Cover for the battery bay on the back of a toy's transmitter, 200,000 a year. Datum: the centre of the bay's mouth, with z into the bay from its rim.

The mouth is 49.0 mm along x and 43.8 mm along y, with a flat rim 1.3 mm wide. Four AAA cells, 46 g in all, lie along x, side by side. Their undersides are at z 1.25 to 1.35, and the door must keep them up in their saddles.

In the wall on the −y side is a slot 14.4 mm wide, from z 0 to z 1.4, with a pocket behind it that ends at y −25.2. The slot is open toward the door, but the pocket has a floor, from z −1.5 to z 0, that begins at y −23.3. On the +y side an M2 brass nut faces the door at (0, 26.0), z 3.8.

The screw is bought: 10 mm long, with 4 mm of thread at its end, a 1.4 mm neck and a 4 mm head. EN IEC 62115 applies, so the door opens only with a tool and the screw must stay with it.

The standard asks for a tool and a screw that can't get lost; one screw and a tongue on the far side do it. The tongue is 14 mm wide and 1.2 mm thick, with chamfered edges so that it finds its slot.

The door is a 1.5 mm ABS plate, 51.2 × 46 mm, that rests on the bay's rim. It is injection moulded. An ear carries the screw in a small tower that reaches the nut's face, so tightening presses tower on nut and doesn't bend the plate.

At the tower's foot a 1 mm web has a 1.6 mm eye. The 2 mm thread is driven through it once; after that the 1.4 mm neck slides there and the thread can't slip back out; only unscrewing it while pulling on the head would free it. Above the web the bore is 2.4 mm wide, so the loosened thread draws back into the tower.

Two rails, 1.2 mm high, run across all four cells and hold them up.

The model, in OpenSCAD:

```openscad
// Cell door. The origin is the transmitter's: the centre of the bay's mouth is at (0, 24.8, -19.3), and z points into the bay.

$fn = 96;
eps = 0.01;

DRAFT = 1;
LEAD_IN = 0.3;
CAPTIVE_EYE = 1.6;
CAPTIVE_CLEAR = 2.4;
TOWER_D = 4.6;
TOWER_H = 5.3;
TOWER_WEB = 1;
CELL_PITCH = 10.9;
CELLS = 4;
CELL_BAY_L = 48.8;
CELL_BAY_Y = 3;
CELL_BAY_MOUTH = -19.3;
CELL_WALL = 1.3;
CELL_DOOR_T = 1.5;
CELL_TONGUE_W = 14;
CELL_TONGUE_L = 1.7;
CELL_RAIL_X = 15;
CELL_BAY_W = CELLS * CELL_PITCH;
CELL_SCREW_Y = CELL_BAY_Y + CELL_BAY_W + 4.2;
CELL_SCREW_Z = CELL_BAY_MOUTH - CELL_DOOR_T;
CELL_KEEPER_Y = CELL_BAY_Y - CELL_WALL;
RIB_H = 1.2;  // the tongue and the rails, above the plate


// A round boss, d across at its foot, that narrows toward its top.
module drum(d, h, lean = DRAFT) {
    cylinder(h = h, r1 = d / 2, r2 = d / 2 - h * tan(lean));
}

module rounded(length, width, corner) {
    offset(r = corner)
        square([length - 2 * corner, width - 2 * corner], center = true);
}

// Over a door's outer face: the eye for the screw's neck, and the room that its thread draws back into.
module captive_hole() {
    rotate_extrude()
        polygon([
            [0, -eps],
            [CAPTIVE_EYE / 2, -eps],
            [CAPTIVE_EYE / 2, TOWER_WEB],
            [CAPTIVE_CLEAR / 2, TOWER_WEB],
            [CAPTIVE_CLEAR / 2 + 0.05, TOWER_H],
            [CAPTIVE_CLEAR / 2 + 0.05, TOWER_H + eps],
            [0, TOWER_H + eps]
        ]);
}

module cell_bay(grow = 0) {
    translate([0, CELL_BAY_Y + CELL_BAY_W / 2])
        rounded(CELL_BAY_L + 2 * grow, CELL_BAY_W + 2 * grow, 0.3 + max(grow, 0));
}

module plate() {
    linear_extrude(CELL_DOOR_T) {
        cell_bay(CELL_WALL - 0.1);
        hull()
            for (y = [-4, 0])
                translate([0, CELL_SCREW_Y + y])
                    circle(d = 6.4);
    }
}

// The tongue, with a lead-in on both edges of its tip.
module tongue() {
    y0 = CELL_KEEPER_Y - CELL_TONGUE_L;
    y1 = y0 + 6;
    z0 = CELL_DOOR_T;
    z1 = z0 + RIB_H;
    rotate([90, 0, 90])
        linear_extrude(CELL_TONGUE_W, center = true)
            polygon([
                [y0 + LEAD_IN, z0],
                [y1, z0],
                [y1, z1],
                [y0 + LEAD_IN, z1],
                [y0, z1 - LEAD_IN],
                [y0, z0 + LEAD_IN]
            ]);
}

// Two rails under the cells.
module rails() {
    for (x = [-CELL_RAIL_X, CELL_RAIL_X])
        translate([x, CELL_BAY_Y + CELL_BAY_W / 2, CELL_DOOR_T])
            linear_extrude(RIB_H)
                square([1.3, CELL_BAY_W - 6], center = true);
}

// The door stands on its outer face.
module door() {
    difference() {
        union() {
            plate();
            translate([0, CELL_SCREW_Y, CELL_DOOR_T])
                drum(TOWER_D + 0.2, TOWER_H - CELL_DOOR_T);
            tongue();
            rails();
        }
        translate([0, CELL_SCREW_Y, 0])
            captive_hole();
    }
}

translate([0, 0, CELL_SCREW_Z])
    door();
```
